A ten-slot Geneva wheel, 12 mm thick, hangs under a fixed stub and needs a hub that joins it to the stub's 6008 bearing (68 outside, 15 wide), whose outer ring turns with the wheel. The bearing lies 7 to 22 mm above the wheel's top face, and the wheel has four countersunk holes for M6 x 25 screws on a circle of 84. Torque leaves the wheel through pins of its own, so the hub takes mainly the wheel's weight and the roller's side push, about 92 N m / 0.0795 m = 1,160 N at mid-step, which doesn't turn with the wheel. Fixed screw heads begin 27 mm above the wheel, the driver's arm sweeps to within 68 mm of the axis, and everything runs in oil at up to 100 °C; 300 a year.

The hub is a thick ring between a flat wheel and a ball bearing. It is round throughout apart from four threads, so I turn it from C45.

The push doesn't turn with the outer ring, so the load travels round that ring and would make a loose one creep. The seat is therefore bored 0.012 under the bearing's 68. A lip at the top, 3 thick with a bore of 60, rests on the outer ring and hangs the wheel's weight on it, clear of the inner ring.

Below the bearing the bore stays open for 7 mm, which leaves room for the clip that holds the inner ring on its stub.

Outside, the hub is 100 across, 18 mm clear of the driver's arm. That gives a 16 mm wall with the M6 threads in its middle. They run right through, and the screws enter 13 mm. Each takes about 1,160 / 4 = 290 N of side load. The height of 25 leaves 2 mm under the fixed screw heads.

The part in CadQuery (millimetres):

```python
"""Geneva hub."""

import cadquery as cq

BEARING = {6004: (20, 42, 12), 6008: (40, 68, 15), 6010: (50, 80, 16)}
SEAT = 0.012
GENEVA_Z = 1640
GENEVA_T = 12
HUB_CIRCLE, HUB_BEARING_Z = (84, 4, 45), 1659
HUB_R = 50
HUB_LIP = (30, 3)

(_, outside, width), (lip_r, lip_t) = BEARING[6008], HUB_LIP
seat, fit = HUB_BEARING_Z + width - GENEVA_Z - GENEVA_T, (outside - SEAT) / 2
top = seat + lip_t
diameter, count, start = HUB_CIRCLE

result = (
    cq.Workplane("XZ")
    .polyline([(fit, 0), (HUB_R, 0), (HUB_R, top), (lip_r, top), (lip_r, seat), (fit, seat)])
    .close()
    .revolve(360, (0, 0, 0), (0, 1, 0))
    .faces(">Z")
    .workplane(origin=(0, 0, top))
    .polarArray(diameter / 2, start, 360, count)
    .hole(6)
)
```
